This shaft joins a drone motor's rotating bell to its bearings and centres the propeller. All depths run down from the bell's top face. The bell has a 12.00 mm hole from 0 to 11 mm, chamfered 0.5 mm at the top. Two bearings of 12 mm bore sit at 11 to 19 and 36 to 44 mm, with a loose spacer between them. An M5 screw with a 15 mm washer closes the stack from below and must press on the lower bearing's ring. On the bell lies a 7 mm hub plate with an 18 mm hole, to be centred. The propeller pulls up with 200 N; its torque goes straight from hub to bell. It runs outdoors in rain, and 600 are needed a year.

Thrust tries to lift the bell off, so the shaft has a head on top of it. The head is 17.96 mm across and 3 mm high, and also centres the hub plate with 0.04 mm of play.

Below it the shaft is 12.045 mm for 10 mm, a press fit in the bell. It then steps down to 12.005 mm, so that it passes through the bearings with a light fit and only grips hard at the end of its way.

It ends at 43.7 mm, 0.3 mm short of the lower bearing's face, so the washer clamps the ring and not the shaft. The M5 thread is 11 mm deep.

Stainless 420 resists rain and can be hardened, here to 48 HRC, so that pressing does not score the seats. It is turned and tapped first; the seats are ground after hardening.

The part in build123d (millimetres):

```python
"""Motor shaft. Its z axis points up, and the bell's top face lies at z = 93."""

from types import SimpleNamespace as Sizes
from build123d import *

LEAD_IN = 0.5
MOTOR = Sizes(d=106, band=(56, 80), rim=89, top=93, crown_d=44, ceiling=86.5, skirt_d=98, ring_bore=101.6, spigot=3, vents=18, vent=10, foot_pcd=45, hub_pcd=31, shaft_d=12, hub_d=16.5)
BASE = Sizes(foot_d=60, thread=9.2, disc=(96, 50.5, 53), seat=(60, 77), shoulder=(63, 57), trough=(36, 56, 59), notch=(26, -32), well=(6, 24, 54), drain=(2.5, 55.2), tower=82, land_d=24, seal=(52, 1.5), groove=(2, 1.15))
BEARING = Sizes(bore=12, d=28, width=8, inner_d=17.1, ball=4.8, z=(49, 74), spacer_d=15.5, flange=(23.6, 3))  # 6001, sealed on both sides
HUB = Sizes(pivot=36, width=30, plate=7, gap=10.6, cap=8, block=(38, 6), step=(14, 2), waist=31, pilot_d=18, pilot=3, washer=(24, 0.5), recess=(20.5, 1))
CUT = Mode.SUBTRACT


def rod(d, axis, span, at=((0, 0),), mode=Mode.ADD):
    """Cylinders along an axis; at lists their other two coordinates, in the order x, y, z."""
    n, middle = "XYZ".index(axis), sum(span) / 2
    with Locations(*[(*p[:n], middle, *p[n:]) for p in at]):
        Cylinder(d / 2, abs(span[1] - span[0]), rotation=[(0, 90, 0), (90, 0, 0), (0, 0, 0)][n], mode=mode)


def hole(d, axis, span, at=((0, 0),)):
    rod(d, axis, span, at, CUT)


def turned(profile, axis="Z", mode=Mode.ADD):
    """Revolves a closed profile of (diameter, station) about an axis."""
    with BuildSketch(Plane.XZ if axis == "Z" else Plane.XY) as half:
        Polygon(*[(s, d / 2) if axis == "X" else (d / 2, s) for d, s in profile], align=None)
    revolve(half.sketch.faces(), getattr(Axis, axis), mode=mode)


def solid_of(profile, axis="Z"):
    with BuildPart() as part:
        turned([(0, profile[0][1]), *profile, (0, profile[-1][1])], axis)
    return part.part


def shaft_profile():
    head_d, top, end, d = HUB.pilot_d - 0.04, MOTOR.top + HUB.pilot, BEARING.z[0] + 0.3, MOTOR.shaft_d + 0.005  # k5
    return [(head_d - 1, top), (head_d, top - LEAD_IN), (head_d, MOTOR.top), (d + 0.04, MOTOR.top), (d + 0.04, BASE.tower + 1), (d, BASE.tower + LEAD_IN), (d, end + LEAD_IN), (d - 1, end)]


end = shaft_profile()[-1][1]
with BuildPart() as part:
    add(solid_of(shaft_profile()))
    hole(5, "Z", (end, end + 11))

result = part.part
```
